The negative end of a toy's three-cell AA battery starts at this part, which holds a cell's coil spring and passes up to 1 A to a soldered lead. It slides into a slot in the bay's end wall, 13.9 mm wide and 0.6 mm thick at the cell's axis, whose foot lies 4 mm beyond that axis toward the bay's floor. The spring, 4.8 mm outside and 3.8 mm inside, stands on the cell's axis and is soldered on. The lead joins beyond the floor's far face, 8.4 mm from the axis, where a 4.6 mm boss stands 1.3 mm to one side, a slot 3 mm wide passes the wall 4.2 mm to the other, and a moving leg begins at 12.4 mm. Leaked cells and damp hands are to be expected; 200,000 a year.

Everything here can come from one strip: 0.4 mm DC01 steel, stamped, then nickelled against corrosion and for easy soldering.

The plate is 13.6 × 8 mm. A barb on each edge stands out 0.25 mm and bites 0.1 mm into the slot's side, so the contact stays put with no extra part while the lead is handled.

A drawn collar, 3.7 mm across and 0.8 mm high, centres the spring from inside and keeps it in place for soldering.

The tag sits 4.2 mm off the cell's axis, because on the axis it would run into the boss behind the wall. It is 2.6 mm wide and ends 11.5 mm from the axis. That puts its 1 mm lead hole, at 10.1 mm, clear of the wall, and leaves 0.9 mm to the leg. The lead should leave square to the tag, on the spring's side, and follow the floor's far face; laid along the tag, it could run on into the leg.

The model, in FreeCAD:

```python
"""Minus contact."""

import FreeCAD as App
import Part
from FreeCAD import Vector

CONTACT_T, CONTACT_HALF, CONTACT_HIGH, COLLAR_H, TAG_WIDE, TAG_LONG = 0.4, 6.8, 8, 0.8, 2.6, 11.5
MINUS_TAG_X = 4.2
BARB = (0.25, 1.6)
CELL_SPRING_D = 4.8
CELL_SPRING_WIRE = 0.5


def rounded_plate(x, y, wide, high, r):
    """A sheet with rounded corners, its low corner at (x, y)."""
    box = Part.makeBox(wide, high, CONTACT_T, Vector(x, y, 0))
    corners = [e for e in box.Edges if e.BoundBox.ZLength > CONTACT_T / 2]
    return box.makeFillet(r, corners)


COLLAR_BORE = CELL_SPRING_D - 2 * CELL_SPRING_WIRE - CONTACT_T - 0.1
TAG_HOLE = TAG_LONG - 1.4
half = CONTACT_HALF
tag = MINUS_TAG_X

plate = rounded_plate(-half, -CONTACT_HIGH / 2, 2 * half, CONTACT_HIGH, 1)

# barbs
barb = Part.Face(Part.makePolygon([
    Vector(half, -BARB[1] / 2, 0),
    Vector(half + BARB[0], 0, 0),
    Vector(half, BARB[1] / 2, 0),
    Vector(half, -BARB[1] / 2, 0),
])).extrude(Vector(0, 0, CONTACT_T))
other_barb = barb.rotated(Vector(0, 0, 0), Vector(0, 0, 1), 180)

tag_plate = rounded_plate(tag - TAG_WIDE / 2, 0, TAG_WIDE, TAG_LONG, 0.5)
tag_hole = Part.makeCylinder(0.5, CONTACT_T + 2, Vector(tag, TAG_HOLE, -1))

collar = Part.makeCylinder((COLLAR_BORE + CONTACT_T) / 2, CONTACT_T + COLLAR_H)
collar_bore = Part.makeCylinder(COLLAR_BORE / 2, CONTACT_T + COLLAR_H + 2, Vector(0, 0, -1))

plate = plate.multiFuse([barb, other_barb, tag_plate, collar]).removeSplitter()
result = plate.cut(tag_hole).cut(collar_bore).removeSplitter()
Part.show(result)
```
